Background: a cable connector closes two jaws with one M8 bolt between a main and a branch. This is the moving jaw's insulating body. It must rock, so that unequal cables are gripped alike.

Measured from the rocking axis, which crosses the bolt and runs along the cables:
- Rock 12 degrees toward the main and 21 toward the branch, then stop.
- Guide slots 4.4 mm wide, in walls 31.8 mm apart, carry the body; their entries are 34.2 mm apart and their closed tops must stop it.
- A steel saddle, 21 mm wide with a 28 mm inner radius, presses on the back with 10.6 kN and must stay square.
- Main at 16 mm to one side, branch at 15 mm to the other.
- Two live blades, 3 mm thick, 9.8 mm either side of the bolt, reach 23.3 mm up.
- A seal, 44.7 × 26.4 mm, lies 14 mm up.
- A 12.7 mm sleeve round the bolt rises to 21.3 mm, with a 2 mm spring seat above it.
- Forks on the fixed jaw lead the branch in. They are 2 mm thick, 5.2 mm either side of the bolt, stand from 1 to 23 mm toward the branch and rise to 10.3 mm when the jaws are closed.

Outdoors, 1 kV, 300,000 a year.

Since the saddle must stay square to the bolt while the jaw tilts, the back is a 28 mm arc about the rocking axis. Rails 1 mm high, with 0.3 mm of play a side, keep the saddle straight. The bolt passes through a slot that widens toward the back, and its ends stop the rocking at 12 and 21 degrees.

Glass-filled PA6 insulates and can be moulded in a two-plate tool, drawn along the bolt. The arch is 4.2 mm thick over a well that takes the sleeve and spring seat.

Ears carry 4 mm trunnions that reach 17.6 mm out. That is 0.5 mm a side more than the entries, so they snap in, helped by a bevel. A nose on each meets the slot's closed top. It points to the middle of the rocking range, so the lift hardly changes with tilt.

The blades sit in blind slots, 1.6 mm from the well, or 1 mm at the slots' widened mouths, and thin barriers lengthen the surface path to the bolt.

CAD program (CadQuery, mm):

```python
"""Upper body, drawn with its back down.

The rocking axis runs along Y at x = 0, z = PIVOT_Z. What the brief measures up from it runs toward -Z here; the main is at -X.
"""

from math import asin, cos, radians, sin, tan
import cadquery as cq

DRAFT = 0.5
LEAN = tan(radians(DRAFT))
EDGE_R, SOFT_R = 0.5, 0.4
THROUGH = 40
MAIN_X, BRANCH_X = -16, 15
GROOVE_R, MAIN_FLOOR, LIP_Z = 11, 13.2, 18.2
LIP_LAND = 1.5  # upright band at the lips for the gate
SEAT_Z, SEAT_X, SEAT_HALF, SEAT_R = 12.5, (-23, 21.7), 13.2, 1  # the seal's recess
FLUTE_PITCH = 3
FLUTE_TOPS = (5, 10, SEAT_Z, SEAT_Z, 10, 5)
BOLT_HOLE = 8.5
FORK_X = (1, 23)
YOKE_HALF = 21.8
PIVOT_Z, ARCH_R, ARCH_WALL, ARCH_END = 26.5, 28, 4.2, 46
UPPER_LIP_X, UPPER_FLANK, UPPER_HALF, UPPER_DRAFT = 25.8, 13, 15.5, 1.5
UPPER_STEP = (12.4, 15.4, 11.3, 13.3)
UPPER_BRANCH_FLOOR = 14
BEAD_W, BEAD_HALF, BEAD_X = 1.6, 16.3, (-15.5, -11)  # they end near x = -11 to clear the guide walls as the jaw rocks
RIB, RIB_AT, RIB_H, RIB_FLANK = (1, 3), -4.2, 0.3, 50  # ribs on the main's shoulder
EAR_R, EAR_ROOT, EAR_IN, TRUNNION_D, TRUNNION_HALF = 2.6, 3.3, 13.5, 4, 17.6
NOSE, NOSE_R = 5, 0.7  # on the trunnions: they stop the opening jaw while the nut still holds
WELL_X, WELL_HALF, FORK_ROOM_Z = 18, 6.7, 14
BARRIER = (14, 0.9)  # between the blades and the bolt
RAIL_W, RAIL_H, RAIL_X, RAIL_PLAY = 1.2, 1, 9, 0.3  # rails that keep the saddle square
ROCK, ROCK_BRANCH = 12, 21  # toward the main, and toward the branch
BLADE_Y, BLADE_T = 9.8, 3
BLADE_BACK, BLADE_SIDE, BLADE_END, BLADE_CHAMFER, BLADE_R = 8.4, 18, 4.5, 2.4, 0.6
KEEL_X = 12.5
KEEL_Z = 6.4
BRIDGE = [(9.7, 19.4, 2), (5.5, 21.2, 3), (-5.5, 21.2, 3), (-11, 18.4, 2.5)]
UPPER_KEEL = [(5, 3.2, 3), (KEEL_X, KEEL_Z, BLADE_R)]
MAIN_TEETH = (19.9, 2.7, 0.7, 0.2, 0)
BRANCH_TEETH = (21.1, 2.2, 0.8, 1.2, 5)  # the lands of both jaws meet before a thin branch is cut
TOOTH_TIP = 0.2
GLAND_GAP = 0.6
GLAND_DEPTH = 2
GLAND_R = 0.8
THREAD_D = 8
SADDLE_W = 21


def both_sides(*points):
    """A symmetric outline from its right half."""
    return [*points, *((-u, *rest) for u, *rest in reversed(points))]


def across(*points):
    """A prism along X with this (y, z) section."""
    return cq.Workplane("YZ").polyline(points).close().extrude(THROUGH, both=True)


def along(*points):
    """A prism along Y with this (x, z) section."""
    return cq.Workplane("XZ").polyline(points).close().extrude(THROUGH, both=True)


def drafted(width, length, height, draft, radius=0):
    """A block from z = 0 to this height, whose sides lean inward by the draft."""
    def section(inset):
        shape = cq.Sketch().rect(width - 2 * inset, length - 2 * inset)
        return shape.vertices().fillet(radius - inset).reset() if radius else shape

    end = section(abs(height) * tan(radians(draft))).moved(cq.Location((0, 0, height)))
    return cq.Workplane("XY").placeSketch(section(0), end).loft(ruled=True)


def rounded(corners):
    """A face from corners (x, y, radius)."""
    points = [corner[:2] for corner in corners]
    shape = cq.Sketch().polygon([*points, points[0]])
    for x, y, radius in corners:
        if radius:
            shape = shape.vertices(cq.NearestToPointSelector((x, y, 0))).fillet(radius).reset()
    return shape


def corner_steps(back_x, shelf_x, shelf_z, half):
    """The steps in the four corners of a body's back."""
    back_z = PIVOT_Z - ARCH_R
    step = rounded([(back_x, back_z, 0), (THROUGH, back_z, 0), (THROUGH, shelf_z, 0), (shelf_x, shelf_z, 3 * EDGE_R)])
    return (
        cq.Workplane("XZ")
        .placeSketch(step)
        .extrude(-YOKE_HALF)
        .intersect(across((half - 2 * LEAN * (shelf_z - back_z), back_z), (THROUGH, back_z), (THROUGH, shelf_z), (half, shelf_z)))
        .mirror("YZ", union=True)
        .mirror("XZ", union=True)
    )


def grooves(branch_floor):
    """The two cable grooves."""
    return (
        cq.Workplane("XZ")
        .pushPoints([(MAIN_X, MAIN_FLOOR + GROOVE_R), (BRANCH_X, branch_floor + GROOVE_R)])
        .circle(GROOVE_R)
        .extrude(BEAD_HALF + EDGE_R, both=True)
    )


def seal_seat(top):
    """The recess that a seal lies in."""
    seat = drafted(SEAT_X[1] - SEAT_X[0], 2 * SEAT_HALF, top - SEAT_Z, -DRAFT, SEAT_R)
    return seat.translate((sum(SEAT_X) / 2, 0, SEAT_Z))


def tooth_row(x, tip_z, pitch, rise, land, slope):
    """The corners of three teeth's tips."""
    tips = both_sides((pitch + land, rise), (pitch, rise), (TOOTH_TIP / 2, 0))
    return [(x + u, tip_z + v - u * tan(radians(slope)), 0) for u, v in tips]


def blade_blank(keel):
    """The corners of a blade before its gullets are cut."""
    left, right = MAIN_X - BLADE_END, BRANCH_X + BLADE_END
    back = both_sides((KEEL_X, BLADE_BACK, SOFT_R), *reversed(keel))[::-1]
    return [(left, BLADE_SIDE, BLADE_R), (left, BLADE_BACK + BLADE_CHAMFER, BLADE_R), (left + BLADE_CHAMFER, BLADE_BACK, BLADE_R), *back,
            (right - BLADE_CHAMFER, BLADE_BACK, BLADE_R), (right, BLADE_BACK + BLADE_CHAMFER, BLADE_R), (right, BLADE_SIDE, BLADE_R),
            *tooth_row(BRANCH_X, *BRANCH_TEETH), *BRIDGE, *tooth_row(MAIN_X, *MAIN_TEETH)]


def blade_slots(keel, width=BLADE_T, lean=LEAN, rounding=0.6):
    """The slots for two blades, this wide at the keel. rounding: their radii against the blades', so that no corner bears."""
    floor_z = keel[0][1]
    section = both_sides((width / 2, floor_z), (width / 2 + lean * (PIVOT_Z - floor_z), PIVOT_Z))
    return (
        cq.Workplane("XZ")
        .placeSketch(rounded([(x, z, radius * rounding) for x, z, radius in blade_blank(keel)]))
        .extrude(-THROUGH)
        .intersect(across(*[(BLADE_Y + u, z) for u, z in section]))
        .mirror("XZ", union=True)
    )


def glands(depth, lead_in):
    """The widened mouths of the blades' slots."""
    mouth = (
        cq.Sketch()
        .rect(BRANCH_X - MAIN_X + 2 * (BLADE_END + GLAND_GAP), BLADE_T + 2 * GLAND_GAP)
        .vertices()
        .fillet(GLAND_R)
        .reset()
    )
    return (
        cq.Workplane("XY", origin=((MAIN_X + BRANCH_X) / 2, BLADE_Y, SEAT_Z))
        .placeSketch(mouth)
        .extrude(-depth - lead_in)
        .edges("<Z")
        .chamfer(lead_in)
        .mirror("XZ", union=True)
    )


def upper_hollow():
    """All that is sunk into the upper jaw's face."""
    floor_z = PIVOT_Z - ARCH_R + ARCH_WALL
    arch = cq.Workplane("XZ", origin=(0, 0, PIVOT_Z)).circle(ARCH_R - ARCH_WALL).extrude(THROUGH, both=True)
    # well for the sleeve
    well = drafted(2 * WELL_X, 2 * WELL_HALF, floor_z - SEAT_Z - 1, DRAFT, SEAT_R).translate((0, 0, SEAT_Z)).intersect(arch)
    # room for the forks' outer prongs
    room_x = FORK_X[1] + EDGE_R
    fork_room = drafted(room_x, 2 * WELL_HALF, LIP_Z - FORK_ROOM_Z, -DRAFT).translate((room_x / 2, 0, FORK_ROOM_Z))
    return (
        well.union(fork_room)
        .union(grooves(UPPER_BRANCH_FLOOR))
        .union(seal_seat(PIVOT_Z))
        .union(blade_slots(UPPER_KEEL))
        .union(glands(GLAND_DEPTH, lead_in=GLAND_GAP))
    )


def trunnion():
    """A pin with a bevel that spreads the guide walls, and a nose that points to the middle of the rocking range."""
    radius = TRUNNION_D / 2
    lean = asin((radius - NOSE_R) / NOSE)
    nose_x, nose_z = NOSE_R * cos(lean), -NOSE - NOSE_R * sin(lean)
    pin_x, pin_z = radius * cos(lean), -radius * sin(lean)
    return (
        cq.Workplane("XZ", origin=(0, 0, PIVOT_Z))
        .transformed(rotate=(0, 0, (ROCK - ROCK_BRANCH) / 2))
        .moveTo(nose_x, nose_z)
        .lineTo(pin_x, pin_z)
        .threePointArc((0, radius), (-pin_x, pin_z))
        .lineTo(-nose_x, nose_z)
        .threePointArc((0, -NOSE - NOSE_R), (nose_x, nose_z))
        .close()
        .extrude(-THROUGH)
        .intersect(across((UPPER_HALF, LIP_Z), (TRUNNION_HALF, LIP_Z), (TRUNNION_HALF, PIVOT_Z), (UPPER_HALF, PIVOT_Z + NOSE)))
    )


def rail():
    """A rail along the arch, beside the saddle."""
    back_z, half = PIVOT_Z - ARCH_R - RAIL_H, RAIL_W / 2
    section = both_sides((half, back_z), (half + 2 * LEAN * ARCH_WALL, back_z + ARCH_WALL))
    return (
        cq.Workplane("XZ", origin=(0, 0, PIVOT_Z))
        .circle(ARCH_R + RAIL_H)
        .extrude(-THROUGH)
        .intersect(along(*both_sides((RAIL_X - RAIL_H, back_z - 1), (RAIL_X + RAIL_H, back_z + ARCH_WALL))))
        .intersect(across(*[(SADDLE_W / 2 + RAIL_PLAY + half + u, z) for u, z in section]))
    )


back_z, tip_z, end = PIVOT_Z - ARCH_R, PIVOT_Z + EAR_R, radians(ARCH_END)
side = [(UPPER_HALF + (z - LIP_Z) * tan(radians(UPPER_DRAFT)), z) for z in (back_z - 1, tip_z + 1)]
ear = (
    cq.Workplane("XZ")
    .moveTo(-EAR_R, PIVOT_Z)
    .lineTo(-EAR_ROOT, LIP_Z)
    .lineTo(EAR_ROOT, LIP_Z)
    .lineTo(EAR_R, PIVOT_Z)
    .threePointArc((0, tip_z), (-EAR_R, PIVOT_Z))
    .close()
    .extrude(THROUGH, both=True)
    .intersect(across(*side, (EAR_IN + 2 * LEAN * (tip_z - LIP_Z), tip_z + 1), (EAR_IN, LIP_Z)))
    .union(trunnion())
)

body = (
    cq.Workplane("XZ", origin=(0, 0, PIVOT_Z))
    .moveTo(-ARCH_R * sin(end), -ARCH_R * cos(end))
    .threePointArc((0, -ARCH_R), (ARCH_R * sin(end), -ARCH_R * cos(end)))
    .lineTo(ARCH_R / sin(end), 0)  # tangent shoulders
    .lineTo(-ARCH_R / sin(end), 0)
    .close()
    .extrude(YOKE_HALF, both=True)
    .intersect(along(*both_sides((UPPER_LIP_X - ARCH_R * tan(radians(UPPER_FLANK)), LIP_Z - LIP_LAND - ARCH_R),
                                 (UPPER_LIP_X, LIP_Z - LIP_LAND), (UPPER_LIP_X, LIP_Z))))
    .intersect(across(*both_sides(*side)))
    .edges("not >Z")
    .fillet(EDGE_R)
    .cut(corner_steps(*UPPER_STEP))
)

# beads at the mouths of the main groove
beads = (
    cq.Workplane("XZ")
    .moveTo(MAIN_X, MAIN_FLOOR + GROOVE_R)
    .circle(GROOVE_R + BEAD_W)
    .extrude(BEAD_HALF, both=True)
    .intersect(along((BEAD_X[0] - 1, LIP_Z), (BEAD_X[0] + 1, 0), (BEAD_X[1] - 1, 0), (BEAD_X[1], LIP_Z)))
)
body = body.union(beads).edges("<Y or >Y").fillet(EDGE_R)
body = body.cut(upper_hollow())
for half in (ear, rail()):
    body = body.union(half).union(half.mirror("XZ"))

shoulder = cq.Vector(-sin(end), 0, -cos(end))
rib = drafted(*RIB, -2 * RIB_H, -RIB_FLANK).val()
ribs = (
    cq.Workplane(cq.Plane(shoulder * (ARCH_R + RIB_H) + cq.Vector(0, 0, PIVOT_Z), (0, 1, 0), shoulder))
    .center(0, RIB_AT)
    .rarray(FLUTE_PITCH, 1, len(FLUTE_TOPS), 1)
    .eachpoint(lambda loc: rib.moved(loc), useLocalCoordinates=True)
)
body = body.union(ribs)

# creepage barriers
barrier = drafted(*BARRIER, LIP_Z - SEAT_Z, DRAFT).translate((0, WELL_HALF + BARRIER[1] / 2, SEAT_Z))
body = body.union(barrier).union(barrier.mirror("XZ"))

# the bolt's slot, whose ends stop the rocking
slots = []
for z in (BLADE_BACK, back_z - 1):
    right, left = ((PIVOT_Z - z) * tan(radians(a)) + (THREAD_D / 2 + 0.1) / cos(radians(a)) for a in (ROCK, ROCK_BRANCH))
    slot = cq.Workplane("XY", origin=((right - left) / 2, 0, z)).slot2D(right + left, BOLT_HOLE + 2 * LEAN * (back_z + ARCH_WALL - z))
    slots.append(slot.val())
body = body.cut(cq.Workplane(obj=cq.Solid.makeLoft(slots, True)))

result = body
```
